- It encloses the bearings of a valve's stem nut and holds the nut down when the screw pushes it up with as much as 17 kN.
- Zero is the top face of a 12 mm yoke plate, which has four 12 mm holes on a 100 mm circle.
- Contents, from zero: a 60.9 mm disc 4 mm thick, a thrust bearing of 60 mm outside diameter and 13 mm height, an 8 mm collar, and a second such bearing. Ball tracks are 50 mm across. End float 0.3 mm.
- The nut leaves through the top with a 39.9 mm journal and an O-ring 41.5 mm up, which needs a 40 mm bore.
- A handwheel hub turns above, its underside at 45 mm.
- The nut's grease hole is 21 mm up; an M6 taper nipple must feed it.
- Outdoors, splashed with slurry. 600 a year.

Adding up the contents gives 38 mm, so the inside is 38.3 mm deep. The height is 44 mm, 1 mm under the hub, which leaves a roof 5.7 mm thick. The upper bearing pushes on it 5.5 mm from the wall: 17,000 × 5.5/(π × 61) over 5.7²/6 gives 90 MPa, within mild steel S235.

The room is 61 mm across, 1 mm over the bearings, so they centre on their balls. The barrel is 71 mm outside. A 40 mm bore in the roof guides the journal and seals on its O-ring, with a small cone to lead the ring in.

The 122 mm flange is 13 mm thick and tapped M10 at four places. Screws come up through the plate, and 13 mm of thread is 1.3 times their diameter.

The nipple's hole enters the barrel 21 mm up, level with the nut's grease hole.

Bore and bearing face are turned in one chucking to keep them square. Those faces are masked for painting.

The part in CadQuery (millimetres):

```python
"""Nut housing."""

import cadquery as cq

HOUSING_FLANGE_D, HOUSING_FLANGE_T, HOUSING_D, HOUSING_H, HOUSING_CIRCLE = 122, 13, 71, 44, 100  # the screws' tips stand above the flange
HOUSING_BORE, END_FLOAT = 61, 0.3  # the bearings lie free and centre on their balls
HOUSING_NIPPLE_Z = 21
BASE_T = 4
O_LEAD_IN = 0.8
BEARING_BORE = 40
BEARING_H = 13
COLLAR_T = 8
HOUSING_DEPTH = BASE_T + 2 * BEARING_H + COLLAR_T + END_FLOAT


def turned(points):
    """A solid of revolution about z, from its half section as (radius, z)."""
    return cq.Workplane("XZ").polyline(points).close().revolve(360, (0, 0, 0), (0, 1, 0))


def housing_profile():
    """The housing's outside as (radius, z), from its flange's underside."""
    flange, barrel = HOUSING_FLANGE_D / 2, HOUSING_D / 2
    return [(flange - 0.5, 0), (flange, 0.5), (flange, HOUSING_FLANGE_T - 0.5), (flange - 0.5, HOUSING_FLANGE_T), (barrel, HOUSING_FLANGE_T),
            (barrel, HOUSING_H - 1), (barrel - 1, HOUSING_H)]


def housing_bore():
    """Its inside, from the top: the nut's guide, and the room for both bearings and their grease."""
    guide, room = BEARING_BORE / 2, HOUSING_BORE / 2
    return [(guide, HOUSING_H), (guide, HOUSING_DEPTH + O_LEAD_IN), (guide + O_LEAD_IN / 2, HOUSING_DEPTH), (room, HOUSING_DEPTH), (room, 0.5), (room + 0.5, 0)]


screw_holes = cq.Workplane("XY").polarArray(HOUSING_CIRCLE / 2, 45, 360, 4).circle(5).extrude(HOUSING_FLANGE_T)
nipple_hole = cq.Workplane("XZ", origin=(0, 0, HOUSING_NIPPLE_Z)).circle(3).extrude(-HOUSING_D)

housing = turned(housing_profile() + housing_bore()).cut(screw_holes).cut(nipple_hole)

result = housing
```
